Front hull of a robot fish diving to 3 m; two a year. Datum: rear joint axis at keel; x right, y ahead, z up, mm.

- Cover, x=−37.5: M4 bolts (y,z) (50,142),(118,142),(176,135),(205,128),(211,67),(162,16),(103,16),(42,16),(13,102); M4 screw (9.5,42.5); ø4 dowels (92,143),(92,14.5).
- Joint: ø6 shaft, 5.7 N m; seal 16×7, bearing 13×5 below z=109; ø34 gear well above z=38, M3 (x,y) (±26.5,2). Next body's throat turns ±53° at radius 31.
- Servo bracket, x=13: M5 (15.9,60.7),(74.5,61.5),(74.5,91.5); ø6 dowel (74.5,76.5).
- Deck, x=7.04: M5 (82.5,125.5),(144.5,125.5),(170,50.5); ø6 dowels (93.5,125.5),(133.5,125.5).
- Cross shaft (92,90): ø16 seal, ø8 bush.
- Top, z=150: 3 mm fin, x=2.5, y=43–130; M5 (−20.5,58),(25.5,58) for a 3 mm plate; under it two foam floats.
- Belly, z=8: M10 sensor (21,74); M4 (0,113),(0,141). Chin, 46°: M4 (y,z) (179.7,23.2),(199.1,43.3).
- Rear, y=33: ø12 gland, ø13 clamp (x,z) (8,28); the clamp's M3 set screw comes in from the right at (y,z) (37.5,28).
- Nose, y=220: ø12 key (0,101), M10 valve (20,83), ø10 socket (−23,96).

The hull must carry gears on fixed centres, stay dry at 3 m and help the fish to float. Polypropylene is lighter than water. At two a year I mill it from one block.

The dry room opens to the left. Its floors step down from the cover, so bracket and deck each get a seat cut from that side. The thin right wall is 6.5 mm, with more depth left at the cross shaft's seal. A groove 2.7 mm wide and 1.5 mm deep follows the opening and squeezes 2 mm cord by a quarter.

The rear tongue's corners are cut back by 23 mm over 28 mm. Its farthest end corner then lies 30.2 mm from the joint axis, inside the next body's throat at 31 mm.

Seal and bearing enter the joint from above, the gear from below. Plastic seats for seals and bearing are bored 0.08 mm under size to grip. The M5 screws of bracket and deck and the cover's one M4 screw get holes for brass inserts.

The model, in CadQuery:

```python
"""Head body."""

import math
import cadquery as cq

HEIGHT = 150
TONGUE_TOP, TONGUE_UNDER = 109, 38  # the tongue reaches in between the next link's arms
COVER_T = 5
WALL = 6.5
GROOVE_W = 2.7
GROOVE_DEEP = 1.5
GROOVE_LAND = 1.9
CORD_R = 11  # where a room's wall juts in, so that the groove bends no tighter than three cords
LEAD_IN = 0.5
GRIP, PLASTIC_GRIP = 0.03, 0.08  # seats are so much under size: if reamed or in acrylic, and if bored in plastics that give
SEG_W = 40
SEG_RIGHT = SEG_W / 2
SEG_R = 5  # corners of the throat
COVER_INSERT = (4, 8.1, 11)
POST_INSERT = (5, 6.7, 7.7)
INSERT_WALL = 0.5


def rounded(corners, radius):
    """Gives a radius to the corners that have none of their own."""
    return [(*corner, radius)[:3] for corner in corners]


ROOM_R = 6
ROOM_FLOOR, ROOM_CEILING = TONGUE_UNDER + WALL, 93.5  # under the servo, over the gears
LEDGE_TOP = 77.5
GLAND_X, GLAND_Z = 8, 28
GLAND_D = 12
GLAND_L = 9
GLAND_WAY_D = 8.5
CLAMP_D = 13
CLAMP_DEEP = 7
CLAMP_SCREW_L, CLAMP_SCREW_DEEP, CLAMP_KEY_WAY_D = 8, 4.5, 4
GLAND_DEEP = CLAMP_DEEP + GLAND_L
PORT_THREAD = 10
HEAD_W = 85
HEAD_RIGHT = HEAD_W / 2
HEAD_LEFT = COVER_T - HEAD_RIGHT
HEAD_MID = (HEAD_LEFT + HEAD_RIGHT) / 2
HEAD_BACK, HEAD_BROW, HEAD_BELLY = 33, 140, 8
HEAD_NOSE, CHIN_Y, CHIN_Z = 220, 165, 65
HEAD_END, CHEEK_Y, CHEEK_IN = -23, 5, 23  # the tongue's corners are cut off from CHEEK_Y back
HEAD_FRONT = [
    (HEAD_BACK, TONGUE_UNDER, 0), (HEAD_BACK, HEAD_BELLY, 0), (CHIN_Y, HEAD_BELLY, 0), (HEAD_NOSE, CHIN_Z, 0), (HEAD_NOSE, 115, 0),
    (211, 137, 0), (HEAD_BROW, HEIGHT, 0), (HEAD_BACK, HEIGHT, 0), (HEAD_BACK, TONGUE_TOP, 0),
]
HEAD_OUTLINE = HEAD_FRONT + [(HEAD_END, TONGUE_TOP, 0), (HEAD_END, TONGUE_UNDER, 0)]
DORSAL_BOLTS = [(50, 142), (118, 142)]  # these two also pin the dorsal fin
HEAD_BOLTS = DORSAL_BOLTS + [(176, 135), (205, 128), (211, 67), (162, 16), (103, 16), (42, 16), (13, 102)]
HEAD_BOLT_HOLE = 5.3  # a drill stiff enough for the depth
CORNER_SCREW = (9.5, 42.5)  # blind, beside the gear well
NUT_SEAT_D, NUT_SEAT_DEEP = 12.7, 3
PECTORAL_Y = 92
PECTORAL_Z = 90
COVER_PINS = [(PECTORAL_Y, 143), (PECTORAL_Y, 14.5)]
COVER_PIN_D = 4
COVER_PIN_DEEP = 7.5
HEAD_FLOOR, HEAD_SEAT_X, HEAD_R = HEAD_RIGHT - 10.5, 13, 7
DECK_X, DECK_T = 4, 3.04
DECK_SEAT = DECK_X + DECK_T
HEAD_ROOM_BACK, HEAD_ROOM_END, HEAD_ROOM_FRONT = HEAD_BACK + WALL, CHEEK_Y + WALL, 202.5
GLAND_WALL = HEAD_BACK + GLAND_DEEP + 2
BILGE, BILGE_END, ROOM_CHIN, ROOF = 24.5, 158, 71, 133.5
PEDESTAL_BACK, PEDESTAL_FRONT, PEDESTAL_TOP, PEDESTAL_UNDER, HOLLOW_BACK = 66, 81, 99, 48, 24
THIN_FROM = 106  # ahead of the shaft's seal and behind the pedestal the right wall is only WALL thick
CHIN_PAD_Z, ROOF_PAD_Z, ROOF_PAD_BACK, SERVO_BAY = 57, 119, 76, (101, 127)
CHIN_PAD_Y = BILGE_END + (CHIN_PAD_Z - BILGE) * (HEAD_ROOM_FRONT - BILGE_END) / (ROOM_CHIN - BILGE)
BAY_X, BAY = -12, [(HEAD_NOSE - WALL, 85), (HEAD_NOSE - WALL, 107)]  # in the nose, for the charging socket's nut
HEAD_ROOM_LOW = [(GLAND_WALL, BILGE), (BILGE_END, BILGE)]
HEAD_ROOM_NOSE, HEAD_ROOM_HIGH = [(HEAD_ROOM_FRONT, ROOM_CHIN)], [(HEAD_ROOM_FRONT, 119.5), (HEAD_BROW, ROOF)]
HEAD_ROOM_PADS = [
    (BILGE_END, CHIN_PAD_Z), (CHIN_PAD_Y, CHIN_PAD_Z), *HEAD_ROOM_NOSE, (HEAD_ROOM_FRONT, ROOF_PAD_Z), (SERVO_BAY[1], ROOF_PAD_Z), (SERVO_BAY[1], ROOF),
    (SERVO_BAY[0], ROOF), (SERVO_BAY[0], ROOF_PAD_Z), (ROOF_PAD_BACK, ROOF_PAD_Z), (ROOF_PAD_BACK, ROOF),
]
HEAD_ROOM_REAR = [(HEAD_ROOM_BACK, ROOF), (HEAD_ROOM_BACK, ROOM_CEILING, CORD_R), (HEAD_ROOM_END, ROOM_CEILING)]
HEAD_ROOM_TONGUE = [(HEAD_ROOM_END, 54), (20, ROOM_FLOOR), (GLAND_WALL, ROOM_FLOOR, CORD_R)]
HEAD_ROOM_PEDESTAL = [
    (HEAD_ROOM_END, LEDGE_TOP), (HOLLOW_BACK, LEDGE_TOP, 4), (HOLLOW_BACK, PEDESTAL_UNDER), (PEDESTAL_BACK, PEDESTAL_UNDER),
    (PEDESTAL_BACK, PEDESTAL_TOP), (PEDESTAL_FRONT, PEDESTAL_TOP), (PEDESTAL_FRONT, ROOM_FLOOR), (GLAND_WALL, ROOM_FLOOR),
]
HEAD_ROOM_THIN = [(THIN_FROM, BILGE), (BILGE_END, BILGE), *HEAD_ROOM_PADS[:4], (THIN_FROM, ROOF_PAD_Z)], [*HEAD_ROOM_PEDESTAL[:4], (PEDESTAL_BACK, ROOF), *HEAD_ROOM_REAR]
HEAD_ROOMS = [(rounded(HEAD_ROOM_LOW + front + HEAD_ROOM_REAR + tongue, HEAD_R), x) for front, tongue, x in (
    (HEAD_ROOM_NOSE + BAY + HEAD_ROOM_HIGH, HEAD_ROOM_TONGUE, BAY_X),
    (HEAD_ROOM_NOSE + HEAD_ROOM_HIGH, HEAD_ROOM_TONGUE, DECK_SEAT),
    (HEAD_ROOM_PADS, HEAD_ROOM_TONGUE, HEAD_SEAT_X),
    (HEAD_ROOM_PADS, HEAD_ROOM_PEDESTAL, HEAD_FLOOR),
)] + [(rounded(corners, HEAD_R), HEAD_RIGHT - WALL) for corners in HEAD_ROOM_THIN]
WELL_D = 34
LID_SCREWS = [(-26.5, 2), (26.5, 2)]
LID_SCREW_DEEP = 9
WEIGHT_SCREW_PITCH = 28
WEIGHT_SCREW_DEEP = 12.5
BELLY_WEIGHT_Y = 127
CHIN_WEIGHT_DOWN = 4.5
CHIN_ANGLE = math.degrees(math.atan2(CHIN_Z - HEAD_BELLY, HEAD_NOSE - CHIN_Y))
PLATE_SCREWS = [(HEAD_MID + side * 23, 58) for side in (-1, 1)]
PLATE_SCREW_DEEP = 12.2
DORSAL_SLOT_Y, DORSAL_SLOT_DEEP = (41, 132), 13
HEAD_FLOAT, HEAD_FLOAT_DEEP = (23, 48, ROOM_R), 11.5  # foam under the top plate offsets part of the weight of the fins' steel stiffeners
HEAD_FLOAT_SPOTS = [(HEAD_MID + side * 17.5, 88) for side in (-1, 1)]
FIN_T = 3  # the slots are as wide, so the bolts clamp through the rubber
SEAL_D = 16
SEAL_DEEP = 7.3
BEARING_D = 13
BEARING_W = 5
BEARING_LIP_D = 11
BUSH_D = 8
SERVO_Z = 72.5
PIN_DEEP = 6
HEAD_CRADLE_SCREWS = [(-14.1, -11.8), (44.5, -11), (44.5, 19)]
HEAD_CRADLE_PIN = (44.5, 4)
MODULE = 1
HEAD_TEETH = 30
DECK_ROW = 125.5
DECK_SCREWS = [(82.5, DECK_ROW), (144.5, DECK_ROW), (170, 50.5)]
DECK_PINS = [(93.5, DECK_ROW), (133.5, DECK_ROW)]
DECK_PIN_D = 6
BOARD_Z = 90
REED = (-32.5, 2)
KEY_Z = BOARD_Z + REED[1] + 9  # the key's magnet faces one end of the reed switch on the board inside; facing its middle, it would not close it
KEY_D = 12
KEY_HOLE_DEEP = 13
KEY_VENT_D = 3
VALVE_X = 20
VALVE_Z = 83
SOCKET_X, SOCKET_Z, SOCKET_HOLE, SOCKET_RECESS_D, SOCKET_PANEL = -23, 96, 10.2, 18, 3
SENSOR_X = 21
SENSOR_Y = 74


def profile(corners):
    """A closed outline through corners (u, v, radius)."""
    wire = cq.Wire.makePolygon([cq.Vector(u, v, 0) for u, v, _ in corners], close=True)
    for radius in {corner[2] for corner in corners} - {0}:
        spots = [cq.Vector(u, v, 0) for u, v, r in corners if r == radius]
        wire = wire.fillet2D(radius, [v for v in wire.Vertices() if any((v.Center() - spot).Length < 1e-6 for spot in spots)])
    return cq.Sketch().face(wire)


def slab(x, corners, thickness):
    """An outline in y and z, extruded from x to the right."""
    return cq.Workplane("YZ", origin=(x, 0, 0)).placeSketch(profile(corners)).extrude(thickness)


def around(room, distance):
    """The line that runs round a room at a distance."""
    line = []
    for (u0, v0, _), (u, v, r), (u1, v1, _) in zip(room[-1:] + room[:-1], room, room[1:] + room[:1]):
        come = cq.Vector(u - u0, v - v0, 0).normalized()
        go = cq.Vector(u1 - u, v1 - v, 0).normalized()
        turn = come.cross(go).z
        corner = cq.Vector(u, v, 0) + (come - go) * (distance / turn)
        line.append((corner.x, corner.y, r + math.copysign(distance, turn)))
    return line


def cord_groove(face_x, room):
    return slab(face_x, around(room, GROOVE_LAND + GROOVE_W), GROOVE_DEEP).cut(slab(face_x, around(room, GROOVE_LAND), GROOVE_DEEP))


def left(x, y, z):
    """A place on a face that looks to the left."""
    return cq.Plane((x, y, z), (0, 0, 1), (-1, 0, 0)).location


def right(x, y, z):
    return cq.Plane((x, y, z), (0, 0, 1), (1, 0, 0)).location


def fore(x, y, z):
    return cq.Plane((x, y, z), (1, 0, 0), (0, 1, 0)).location


def aft(x, y, z):
    return cq.Plane((x, y, z), (1, 0, 0), (0, -1, 0)).location


def under(x, y, z):
    return cq.Plane((x, y, z), (1, 0, 0), (0, 0, -1)).location


def bore(*steps):
    """The room of a stepped bore (diameter, depth) down from z = 0, with a lead-in at its mouth."""
    points, above = [(0, 0), (steps[0][0] / 2 + LEAD_IN, 0)], LEAD_IN
    for diameter, depth in steps:
        points += [(diameter / 2, -above), (diameter / 2, -depth)]
        above = depth
    return turned(*points, (0, -above))


def turned(*points):
    """A solid of revolution about z through (radius, z)."""
    return cq.Workplane("XZ").polyline(points).close().revolve(360, (0, 0, 0), (0, 1, 0)).val()


def drilled(d, depth):
    """The room of a blind hole down from z = 0, with the drill's point."""
    return turned((0, 0), (d / 2, 0), (d / 2, -depth), (0, -depth - 0.3 * d))


def dry_room(face_x, levels):
    """What a block loses under its cover: the room, level by level, and the cord's groove."""
    room = cord_groove(face_x, levels[0][0])
    for outline, floor_x in levels:
        top_x = level_over(floor_x, face_x, levels)
        room = room.union(slab(top_x, outline, floor_x - top_x))
    return room


def level_over(floor_x, face_x, levels):
    return max([face_x] + [x for _, x in levels if x < floor_x])


def cross_holes(x, spots, d, depth):
    """Holes at places (y, z) that run from x to the right, or to the left if the depth is negative."""
    return cq.Workplane("YZ", origin=(x, 0, 0)).pushPoints(spots).circle(d / 2).extrude(depth)


def insert_holes(x, spots, thread, _, depth):
    return cross_holes(x, spots, thread + 2 * INSERT_WALL, depth)


def beside_servo(joint_y, teeth, spots):
    """A cradle's holes, as places (y, z) on the body that carries it."""
    return [(joint_y + MODULE * teeth + y, SERVO_Z + z) for y, z in spots]


SEAL_SEAT = ((SEAL_D - PLASTIC_GRIP, SEAL_DEEP), (BEARING_D - PLASTIC_GRIP, SEAL_DEEP + BEARING_W), (BEARING_LIP_D, TONGUE_TOP - ROOM_CEILING + 3))
HEAD_POST_SPOTS, HEAD_PIN_SPOT = (beside_servo(0, HEAD_TEETH, spots) for spots in (HEAD_CRADLE_SCREWS, [HEAD_CRADLE_PIN]))
CHIN_SLOPE = math.radians(CHIN_ANGLE)
CHIN_MID_Y = (CHIN_Y + HEAD_NOSE) / 2 - CHIN_WEIGHT_DOWN * math.cos(CHIN_SLOPE)
CHIN_MID_Z = (HEAD_BELLY + CHIN_Z) / 2 - CHIN_WEIGHT_DOWN * math.sin(CHIN_SLOPE)
WEIGHT_SEATS = [
    cq.Plane((0, BELLY_WEIGHT_Y, HEAD_BELLY), (1, 0, 0), (0, 0, -1)),
    cq.Plane((0, CHIN_MID_Y, CHIN_MID_Z), (1, 0, 0), (0, math.sin(CHIN_SLOPE), -math.cos(CHIN_SLOPE))),
]
HEAD_GLAND = aft(GLAND_X, HEAD_BACK, GLAND_Z)
HEAD_WAY_L = GLAND_WALL - HEAD_BACK + HEAD_R
CLAMP_SCREW = (HEAD_BACK + CLAMP_SCREW_DEEP, GLAND_Z)
CLAMP_KEY_WAY_L = HEAD_RIGHT - SEG_RIGHT
SENSOR = (SENSOR_X, SENSOR_Y, HEAD_BELLY)
KEY, SOCKET = fore(0, HEAD_NOSE, KEY_Z), (SOCKET_X, HEAD_NOSE - WALL + SOCKET_PANEL, SOCKET_Z)
KEY_VENT, VALVE = (0, HEAD_NOSE, KEY_Z - KEY_D / 2), (VALVE_X, HEAD_NOSE, VALVE_Z)
VALVE_WALL = HEAD_NOSE - HEAD_ROOM_FRONT

head = slab(HEAD_LEFT, HEAD_OUTLINE, HEAD_RIGHT - HEAD_LEFT)
for side, inward in ((HEAD_LEFT, CHEEK_IN), (HEAD_RIGHT, -CHEEK_IN)):
    head = head.cut(cq.Workplane("XY").polyline([(side, CHEEK_Y), (side, HEAD_END), (side + inward, HEAD_END)]).close().extrude(HEIGHT))
head = (
    head.cut(dry_room(HEAD_LEFT, HEAD_ROOMS))
    .cut(cross_holes(HEAD_LEFT, HEAD_BOLTS, HEAD_BOLT_HOLE, HEAD_RIGHT - HEAD_LEFT))
    .cut(cross_holes(HEAD_RIGHT, HEAD_BOLTS, NUT_SEAT_D, -NUT_SEAT_DEEP))
    .cut(insert_holes(HEAD_LEFT, [CORNER_SCREW], *COVER_INSERT))
    .cut(cross_holes(HEAD_LEFT, COVER_PINS, COVER_PIN_D - GRIP, COVER_PIN_DEEP))
    .cut(insert_holes(HEAD_SEAT_X, HEAD_POST_SPOTS, *POST_INSERT))
    .cut(insert_holes(DECK_SEAT, DECK_SCREWS, *POST_INSERT))
    .cut(cross_holes(HEAD_SEAT_X, HEAD_PIN_SPOT, DECK_PIN_D - GRIP, PIN_DEEP))
    .cut(cross_holes(DECK_SEAT, DECK_PINS, DECK_PIN_D - GRIP, PIN_DEEP))
)
# First joint: seal and bearing from above, the gear's well from below
head = (
    head.cut(bore(*SEAL_SEAT).moved(cq.Location(cq.Vector(0, 0, TONGUE_TOP))))
    .cut(bore((WELL_D, ROOM_CEILING - TONGUE_UNDER)).moved(under(0, 0, TONGUE_UNDER)))
    .cut(cq.Workplane("XY", origin=(0, 0, TONGUE_UNDER)).pushPoints(LID_SCREWS).circle(1.5).extrude(LID_SCREW_DEEP))
)
# Pectoral shaft: seal from inside, bush from outside
head = (
    head.cut(bore(SEAL_SEAT[0]).moved(left(HEAD_FLOOR, PECTORAL_Y, PECTORAL_Z)))
    .cut(bore((BUSH_D, SEAL_DEEP)).moved(right(HEAD_RIGHT, PECTORAL_Y, PECTORAL_Z)))
)
top = cq.Workplane("XY", origin=(0, 0, HEIGHT))
head = (
    head.cut(top.center(HEAD_MID, sum(DORSAL_SLOT_Y) / 2).slot2D(DORSAL_SLOT_Y[1] - DORSAL_SLOT_Y[0], FIN_T, 90).extrude(-DORSAL_SLOT_DEEP))
    .cut(top.pushPoints(PLATE_SCREWS).circle(2.5).extrude(-PLATE_SCREW_DEEP))
)
for x, y in HEAD_FLOAT_SPOTS:
    width, length, radius = HEAD_FLOAT
    head = head.cut(cq.Workplane("XY", origin=(x, y, HEIGHT)).rect(width, length).extrude(-HEAD_FLOAT_DEEP).edges("|Z").fillet(radius))
for seat in WEIGHT_SEATS:
    spots = [(0, side * WEIGHT_SCREW_PITCH / 2) for side in (-1, 1)]
    head = head.cut(cq.Workplane(seat).pushPoints(spots).circle(2).extrude(-WEIGHT_SCREW_DEEP))
head = head.cut(cq.Workplane("XY", origin=SENSOR).circle(PORT_THREAD / 2).extrude(BILGE - HEAD_BELLY))
# Jaws, gland and the way on; the O-ring passes the set screw's hole in the wider bore
head = (
    head.cut(drilled(CLAMP_D, SEG_R + CLAMP_DEEP).moved(aft(GLAND_X, HEAD_BACK - SEG_R, GLAND_Z)))
    .cut(drilled(GLAND_D, GLAND_DEEP).moved(HEAD_GLAND))
    .cut(drilled(GLAND_WAY_D, HEAD_WAY_L).moved(HEAD_GLAND))
    .cut(cross_holes(SEG_RIGHT, [CLAMP_SCREW], 3, -CLAMP_SCREW_L))
    .cut(drilled(CLAMP_KEY_WAY_D, CLAMP_KEY_WAY_L).moved(right(HEAD_RIGHT, *CLAMP_SCREW)))
)
# The key's blind socket, with a groove that lets the water in and out behind the key
head = (
    head.cut(bore((KEY_D, KEY_HOLE_DEEP)).moved(KEY))
    .cut(cq.Workplane("XZ", origin=KEY_VENT).circle(KEY_VENT_D / 2).extrude(KEY_HOLE_DEEP))
    .cut(cq.Workplane("XZ", origin=VALVE).circle(PORT_THREAD / 2).extrude(VALVE_WALL))
    .cut(cq.Workplane("XZ", origin=SOCKET).circle(SOCKET_RECESS_D / 2).extrude(-WALL))
    .cut(cq.Workplane("XZ", origin=SOCKET).circle(SOCKET_HOLE / 2).extrude(WALL))
)

result = head
```
